We need a way to set the backlash between a travel pinion and its rack, once per machine, at final assembly.

The pinion's motor sits on a horizontal steel shelf. The shelf's front edge, 20 mm high and 275 long, is pulled against a machined vertical face by four horizontal M10 screws. They lie at mid-height of the edge, 55 mm apart. The drawing leaves a nominal 1 mm between edge and face. Moving the shelf away from the face moves the pinion out of the rack.

The target is 0.1 mm of backlash at the tightest spot along the rack. The fitter shouldn't have to take the screws out or carry the motor's weight while he adjusts, and the setting must survive dust, damp and constant reversing. Access is from above. Sixty a year.

The gap differs on every machine, so its filler must be adjustable in thickness and then solid. A peelable shim does that: the fitter peels layers until the pinion has 0.1 mm of backlash. Peeling only moves the pinion further into the rack, so a shim no thicker than the nominal 1 mm gap couldn't set a machine that needs 1.2 mm. This one is supplied 2 mm thick and the shelf's nominal gap stays at 1 mm, so there is 1 mm in hand for wider gaps. Jack screws would leave the shelf standing on points.

Access is from above and the screws stay in, so the four holes become slots, 11 mm wide for M10 and open at the lower edge. With the screws only slackened, the shim drops over them until the slots' round ends sit on the screws.

It is 220 long, 27.5 mm beyond the outer screws, and 22 high, so it covers the whole 20 mm edge. Lands of 44 mm between the slots carry the clamping.

Stainless 304 won't rust in the joint and change the setting. It is milled in a stack clamped between plates, which needs no special tool at this number; a laser would weld the layers together at their edges, and they wouldn't peel.

CAD program (FreeCAD, mm):

```python
"""Mesh shim."""

import FreeCAD as App
import Part
from FreeCAD import Vector

CLEAR = {5: 5.5, 6: 6.6, 8: 9, 10: 11, 12: 13.5, 16: 17.5}
SHELF_T = 20
SHIM_T = 2  # as supplied, 1 more than the shelf's nominal gap; peeled until the pinion has 0.1 of backlash all along the rack
SHELF_SCREW_XS = [55 * (k - 1.5) for k in range(4)]


def make_mesh_shim():
    """Drops in over the slackened screws."""
    length = SHELF_SCREW_XS[-1] - SHELF_SCREW_XS[0] + 55
    width = SHELF_T + 2
    plate = Part.makeBox(length, width, SHIM_T, Vector(-length / 2, -width / 2, 0))

    r = CLEAR[10] / 2
    slots = []
    for x in SHELF_SCREW_XS:
        a = Vector(x - r, -SHELF_T, 0)
        b = Vector(x + r, -SHELF_T, 0)
        c = Vector(x + r, 0, 0)
        d = Vector(x - r, 0, 0)
        outline = Part.Wire([
            Part.LineSegment(a, b).toShape(),
            Part.LineSegment(b, c).toShape(),
            Part.Arc(c, Vector(x, r, 0), d).toShape(),
            Part.LineSegment(d, a).toShape(),
        ])
        slots.append(Part.Face(outline).extrude(Vector(0, 0, SHIM_T)))
    return plate.cut(slots).removeSplitter()


result = make_mesh_shim()
Part.show(result)
```
